Close the stern of a survey vehicle's pressure hull against 1.0 MPa of sea; ten a year. We can't weld pressure parts. Datum: the hull's end face; angles run anticlockwise from horizontal, seen from astern.

- Hull: 260 mm outside, bored 239 mm for 20 mm; six M4 threads at radius 124.75 mm, from 0°; a 4 mm dowel at 75°.
- Electronics chassis: meets you 20 mm inside, four M4 screws at radius 112 mm, from 45°.
- Fairing: bored 238.5 mm, slides on from astern; six radial M4 screws 15 mm out, from 30°. Its cross-tubes start 63 mm out.
- M10 fittings on flat seats: radius 63 mm at 30, 90, 150, 210 and 330°; radius 88 mm at 0 and 180°, seated 33 mm out; one on the axis.
- Zinc anode: M6 thread, radius 88 mm, 60°.

It must come out again without levers.

With welding ruled out, the bosses have to be part of the dome, so I turn it from a 6061-T6 billet and mill round them. A hemisphere would run into the fairing's cross-tubes. A shallow cap of 180 mm radius stands only 46 mm out. Its 4 mm wall sees 1.0 × 178 / (2 × 4) = 22 MPa.

Each fitting off the axis gets a 30 mm boss with a flat top. From inside, a 24 mm pocket leaves an 8 mm land, so the nut also sits flat. The anode's thread is blind.

The plug carries two O-rings, squeezed about 21%. The sea pushes the dome home, so the six countersunk flange screws only hold it at the surface. A 5 mm skirt centres the fairing and gives its M4 screws seven threads. Three more M4 threads in the flange take jacking screws, which push the dome off its O-rings. It is anodised black, with the threads and countersinks masked: oxide insulates, and the zinc protects the dome, and the hull through the flange screws, only by way of bare metal.

The model, in CadQuery:

```python
"""Aft dome."""

import math
import cadquery as cq

PITCH = {4: 0.7, 6: 1.0}
CLEAR = {4: 4.5}
SUNK_HEAD = 2.24
PLAY = 0.05  # on the radius of machined spigots
BREAK = 0.4  # edge break
LEAD_IN = (0.7, 2)  # 20 degrees, for the O-rings
GLAND_DEPTH = 2.8
GLAND_W = 4.8
HULL_R = 130
LIP_R, LIP_L = 119.5, 20
SIX = range(30, 390, 60)
FOUR = range(45, 405, 90)
CLOCK_ANGLE = 75
CLOCK_PIN = (4, 28)
DOME_R, DOME_WALL, DOME_H = 180, 4, 46
FLANGE_T = 4
FLANGE_SCREW_R = (HULL_R + LIP_R) / 2
SKIRT_R, SKIRT_T, SKIRT_H, SKIRT_ROOT = 119, 5, 25, 3
SKIRT_SCREW_Z = 15
DOME_BORE_R = 108
DOME_GLANDS = (-17.4, -10)
APEX_R = 12
RACK_SCREW_R = 112
JACK_ANGLES = (15, 135, 255)  # three M4 screws push the dome out of its O-rings
BOSS_D, BOSS_WALL, BOSS_L, PORT_D = 30, 3, 8, 10.2  # M10 bulkhead fittings
PORT_R, ELBOW_R = 63, 88
BOSS_TOP = {PORT_R: 44, ELBOW_R: 33}
AFT_PORTS = [(PORT_R, a) for a in (210, 330, 30, 150, 90)] + [(ELBOW_R, 180), (ELBOW_R, 0)]
ANODE_AT = (ELBOW_R, 60)
ANODE_STUD = (6, 6)


def polar(r, angle):
    return r * math.cos(math.radians(angle)), r * math.sin(math.radians(angle))


def gland(r, z, depth=GLAND_DEPTH, width=GLAND_W):
    """An O-ring groove in a spigot of radius r, which seals in a bore of r + PLAY."""
    return [(r, z), (r + PLAY - depth, z), (r + PLAY - depth, z + width), (r, z + width)]


def eased(r, z0, z1, edge=BREAK):
    """A plain cylinder's wall with both edges broken."""
    return [(r - edge, z0), (r, z0 + edge), (r, z1 - edge), (r - edge, z1)]


def tapped(m, thread, above=0.2):
    """The cutter for a blind tapped hole down from the origin. It ends in the drill's point."""
    r, depth = (m - PITCH[m]) / 2, thread + 1.6 * PITCH[m]
    wall = [(0, -depth - 0.6 * r), (r, -depth), (r, -thread), (m / 2, -thread), (m / 2, above), (0, above)]
    return cq.Workplane("XZ").polyline(wall).close().revolve()


FLANGE_POINTS = [polar(FLANGE_SCREW_R, a + 30) for a in SIX]
CLOCK_POINT = polar(FLANGE_SCREW_R, CLOCK_ANGLE)


def crown(r, radius=DOME_R):
    """The height at r of a sphere about the dome's centre."""
    return DOME_H - DOME_R + math.sqrt(radius**2 - r**2)


PLUG_R, SKIRT_BORE_R, DOME_INSIDE_R = LIP_R - PLAY, SKIRT_R - SKIRT_T, DOME_R - DOME_WALL
APEX_OUT, APEX_IN = crown(APEX_R), crown(APEX_R, DOME_INSIDE_R)
ROOT_TOUCH = (SKIRT_BORE_R - SKIRT_ROOT) * DOME_R / (DOME_R + SKIRT_ROOT)
DOME_RIM = [
    (PLUG_R - LEAD_IN[0], -LIP_L),
    (PLUG_R, LEAD_IN[1] - LIP_L),
    *(p for z in DOME_GLANDS for p in gland(PLUG_R, z)),
    (PLUG_R, 0),
    *eased(HULL_R, 0, FLANGE_T),
    (SKIRT_R, FLANGE_T),
    (SKIRT_R, SKIRT_H - 1),
    (SKIRT_R - 1, SKIRT_H),
    (SKIRT_BORE_R, SKIRT_H),
    (SKIRT_BORE_R, crown(SKIRT_BORE_R - SKIRT_ROOT, DOME_R + SKIRT_ROOT)),
]
RACK_POINTS = [polar(RACK_SCREW_R, a) for a in FOUR]

# Cut from one billet with its bosses, so nothing is welded.
dome = (
    cq.Workplane("XZ")
    .polyline([(0, -LIP_L), *DOME_RIM])
    .radiusArc((ROOT_TOUCH, crown(ROOT_TOUCH)), SKIRT_ROOT)
    .radiusArc((APEX_R, APEX_OUT), -DOME_R)
    .lineTo(0, APEX_OUT)
    .close()
    .revolve()
)
for r, angle in [*AFT_PORTS, ANODE_AT]:
    boss = (
        cq.Workplane("XY")
        .transformed(rotate=(0, 0, angle), offset=(*polar(r, angle), 0))
        .cylinder(BOSS_TOP[r], BOSS_D / 2, centered=(True, True, False))
    )
    dome = dome.union(boss)
dome = dome.edges("%BSPLINE").fillet(SKIRT_ROOT)

inside = (
    cq.Workplane("XZ")
    .polyline([
        (0, -LIP_L),
        (DOME_BORE_R + BREAK, -LIP_L),
        (DOME_BORE_R, BREAK - LIP_L),
        (DOME_BORE_R, crown(DOME_BORE_R, DOME_INSIDE_R)),
    ])
    .radiusArc((APEX_R, APEX_IN), -DOME_INSIDE_R)
    .lineTo(PORT_D / 2, APEX_IN)
    .lineTo(PORT_D / 2, APEX_OUT)
    .lineTo(0, APEX_OUT)
    .close()
    .revolve()
)
dome = dome.cut(inside)

# From inside, each port is counterbored to a flat for its nut.
for r, angle in AFT_PORTS:
    start = cq.Workplane("XY", origin=(*polar(r, angle), -LIP_L))
    pocket = start.circle(BOSS_D / 2 - BOSS_WALL).extrude(LIP_L + BOSS_TOP[r] - BOSS_L)
    dome = dome.cut(pocket)
    start = cq.Workplane("XY", origin=(*polar(r, angle), -LIP_L))
    dome = dome.cut(start.circle(PORT_D / 2).extrude(LIP_L + BOSS_TOP[r]))

anode_hole = tapped(ANODE_STUD[0], ANODE_STUD[1] + 1.6)
dome = dome.cut(anode_hole.translate((*polar(*ANODE_AT), BOSS_TOP[ELBOW_R])))

# Flange: countersunk screws, jack screws and the clock pin
dome = (
    dome.copyWorkplane(cq.Workplane("XY", origin=(0, 0, FLANGE_T)))
    .pushPoints(FLANGE_POINTS)
    .cskHole(CLEAR[4], SUNK_HEAD * 4, 90)
    .pushPoints([polar(FLANGE_SCREW_R, a) for a in JACK_ANGLES])
    .hole(4)
    .pushPoints([CLOCK_POINT])
    .hole(CLOCK_PIN[0] + 0.2)
)

# M4 screws through the skirt
skirt_hole = (
    cq.Workplane("YZ", origin=(SKIRT_BORE_R - 0.5, 0, SKIRT_SCREW_Z))
    .circle(4 / 2)
    .extrude(SKIRT_T + 1)
)
for angle in SIX:
    dome = dome.cut(skirt_hole.rotate((0, 0, 0), (0, 0, 1), angle))

# M4 screws for the rack, from below
rack_hole = tapped(4, 11.2).rotate((0, 0, 0), (1, 0, 0), 180)
for x, y in RACK_POINTS:
    dome = dome.cut(rack_hole.translate((x, y, -LIP_L)))

result = dome
```
